Two of these bars, one on each side of a robot's little finger, bend its middle joint as the knuckle turns from 0 to 90°. Measured from the knuckle's axis with the finger straight (along, up), a bar starts on a fixed 2.97 mm stud at (5.6, 1.2) and ends on a 2.00 mm pin at (27, -3.2), which turns with the next segment about a hinge at (23, 0). The hinge's 2 mm pin crosses the bar's plane, and so do a shaft and sensor ring of up to 6 mm on the knuckle's axis. Sideways there is a gap of 1.35 mm. Each bar pulls with up to 130 N in dry indoor air. Yearly need: 24,000.

The two pins stand 21.85 mm apart, and the gap of 1.35 mm leaves room for 1 mm of strip. Stainless spring steel 301 is strong at that thickness. The bar is blanked, and its holes are reamed to 3.00 and 2.03 mm, which gives 0.03 mm of play at both ends.

A straight bar as wide as its eyes would foul. With the finger straight, the hinge pin's centre lies only 2.3 mm off the line between the holes. With the finger bent, the knuckle's shaft comes close on the other side. So the shank is a shallow S, hollowed on one edge near the stud and on the opposite edge near the far pin.

Each eye has 1 mm of metal round its hole: 130 N / 2 mm² = 65 MPa. The shank's worst section, near the stud, is 2.87 mm wide and 1.07 mm off the line of pull, and sees 45.3 + 101.3 = 147 MPa. Both are low for this steel.

The model, in build123d:

```python
"""Short drive link. The origin is the centre of the stud's hole, not the knuckle's axis; X runs to the far pin's hole, and Y toward the back of the finger."""

import math
from collections import namedtuple
from functools import cache
from build123d import *

RUN = 0.03
PITCH = {1.6: 0.35, 2: 0.4, 2.5: 0.45, 3: 0.5, 4: 0.7, 9: 0.5, 18: 1}
Knuckle = namedtuple("Knuckle", "half high ceiling floor tongue notch starts ends crown domed fullness", defaults=(False, 2.8))
ROOT_JOINT = Knuckle(9, 15, 11.2, 5, 0, 4.6, (5.6, 1.2), None, (0, 0, -0.5))
MID_JOINT = Knuckle(8.6, 9, 6.4, 5, 8.3, 4.6, (3.1, 1.2), (4, -3.2), (0.7, 0.7, -0.3))
END_JOINT = Knuckle(8.2, 8, 5.4, 5, 6.8, 2.6, None, (3.4, -3.2), (0.7, 0, 0))
THUMB_ROOT = Knuckle(10, 16, 9.4, 5, 0, 6, (1.7, 5.5), None, (0, -1.6, 1.2), fullness=1.8)
THUMB_MID = Knuckle(10, 13, 9.4, 6.5, 12.7, 5.5, (3, 2), (2.2, -4.2), (2, 0, -0.1), True)
THUMB_END = Knuckle(9.5, 10.3, 7, 6.5, 10, 4.8, None, (1, -4.8), (1.1, 0, 0), True)
PROXIMAL = {"Long": 30.5, "Medium": 27.5, "Short": 23}
MIDDLE = {"Long": 22.5, "Short": 19.5}
THUMB_LENGTHS, THUMB_BENDS = (21, 25), (36, 18)
PIN_D = 2
STUD_D = 3
LINK_THICK = 1
LINK_EYE = 1
LINK_SHANK = 1.3
SIDE = Plane.XZ  # side outlines are (x, z)
DOWN = (0, 0, -1)
Bore = namedtuple("Bore", "kind at along d depth blind sink", defaults=(False, 0))  # kind: drill, ream, tap or seat (flat floor)


def tan(degrees):
    return math.tan(math.radians(degrees))


def polar(r, degrees):
    return r * math.cos(math.radians(degrees)), r * math.sin(math.radians(degrees))


def contour(points):
    """The sketch inside corners (x, y), or (x, y, radius) where one is rounded."""
    if sum(a[0] * b[1] - a[1] * b[0] for a, b in zip(points, [*points[1:], points[0]])) < 0:
        points = points[::-1]
    spots, ends, edges = [Vector(p[0], p[1]) for p in points], [], []
    for k, p in enumerate(points):
        a, b = ((spots[(k + step) % len(spots)] - spots[k]).normalized() for step in (-1, 1))
        r, half = p[2] if len(p) > 2 else 0, math.radians(a.get_angle(b)) / 2
        ends.append((spots[k] + a * r / math.tan(half), spots[k] + (a + b).normalized() * r * (1 / math.sin(half) - 1), spots[k] + b * r / math.tan(half)) if r else (spots[k],))
    for here, there in zip(ends, ends[1:] + ends[:1]):
        edges += [Edge.make_three_point_arc(*here)] if len(here) > 1 else []
        edges += [Edge.make_line(here[-1], there[0])] if (here[-1] - there[0]).length > 1e-7 else []
    face = Face(Wire(edges))
    return face if face.normal_at().Z > 0 else -face


def spun(profile, plane=Plane.XY):
    """The profile (radius, height) revolved about the plane's normal."""
    return plane.location * Solid.revolve(SIDE * contour(profile), 360, Axis.Z)


def core_depth(bore):
    """How deep the drill goes: under a blind thread it leaves room for the tap's lead."""
    return bore.depth + (2 * PITCH[bore.d] if bore.kind == "tap" and bore.blind else 0)


def core_size(bore):
    return round({"tap": bore.d - PITCH.get(bore.d, 0), "ream": round(bore.d - 0.2, 1)}.get(bore.kind, bore.d), 2)


def holes(bores):
    """What drills, reamers and taps take out."""
    out = []
    for b in bores:
        r, core, deep = b.d / 2, core_size(b) / 2, core_depth(b)
        mouth = [(0, -0.5), (b.sink / 2 + 0.5, -0.5), (r, b.sink / 2 - r)] if b.sink else [(0, -0.5), (r, -0.5)]
        step = [(core, b.depth), (core, deep)] if deep > b.depth else []
        out.append(spun([*mouth, (r, b.depth), *step, (0, deep + core * tan(31) * (b.blind and b.kind != "seat"))], Plane(b.at, z_dir=b.along)))
    return out


def plate(outline, thick, bores):
    """A flat piece and its holes."""
    with BuildPart() as part:
        with BuildSketch():
            add(contour(outline))
        extrude(amount=thick)
        add(holes(bores), mode=Mode.SUBTRACT)
    return part.part


def bent(point, degrees):
    """A point of a segment, seen from the segment before."""
    x, z = polar(math.hypot(*point), math.degrees(math.atan2(point[1], point[0])) - degrees)
    return x, z


def link_span(start, end, length, bends=(0, 0)):
    """Both pins of a link, in the segment that it runs through."""
    x, z = bent(end.ends, bends[1])
    return bent(start.starts, -bends[0]), (length + x, z)


def link_outline(span, bows, eyes):
    """A flat link with an eye at each end, bowed round the shaft or hinge pin of the joint near each."""
    length, s = math.dist(*span), LINK_SHANK
    slope = lambda bow, e: math.atan2(bow - s, e + 0.6) + math.asin(e / math.hypot(e + 0.6, bow - s))
    half = lambda bow, e: [(e + 0.6, bow - s, 1.2), (e * math.tan(slope(bow, e) / 2), -e, e), (-e, -e, e), (-e, e, e), (2 * e + 0.4, max(bow + s, e), 4)]
    near, far = (half(bow, eye / 2 + LINK_EYE) for bow, eye in zip(bows, eyes))
    return [*near, *((length - x, -y, r) for x, y, r in far)]


DRIVE_EYES, TIP_EYES = (STUD_D, PIN_D + RUN), (PIN_D + RUN, PIN_D + RUN)
LINKS = {**{f"{size} drive link": (link_span(ROOT_JOINT, MID_JOINT, length), (1, 0.7), DRIVE_EYES) for size, length in PROXIMAL.items()},
         **{f"{size} tip link": (link_span(MID_JOINT, END_JOINT, length), (1.9, 0.7), TIP_EYES) for size, length in MIDDLE.items()},
         "Thumb drive link": (link_span(THUMB_ROOT, THUMB_MID, THUMB_LENGTHS[0], (0, THUMB_BENDS[0])), (1, 0.7), DRIVE_EYES),
         "Thumb tip link": (link_span(THUMB_MID, THUMB_END, THUMB_LENGTHS[1], THUMB_BENDS), (1, 0.7), TIP_EYES)}


def link_bores(name):
    span, _, eyes = LINKS[name]
    return [Bore("ream", (x, 0, LINK_THICK), DOWN, eye, LINK_THICK + 1) for x, eye in zip((0, math.dist(*span)), eyes)]


@cache
def link(name):
    return plate(link_outline(*LINKS[name]), LINK_THICK, link_bores(name))


result = link('Short drive link')
```
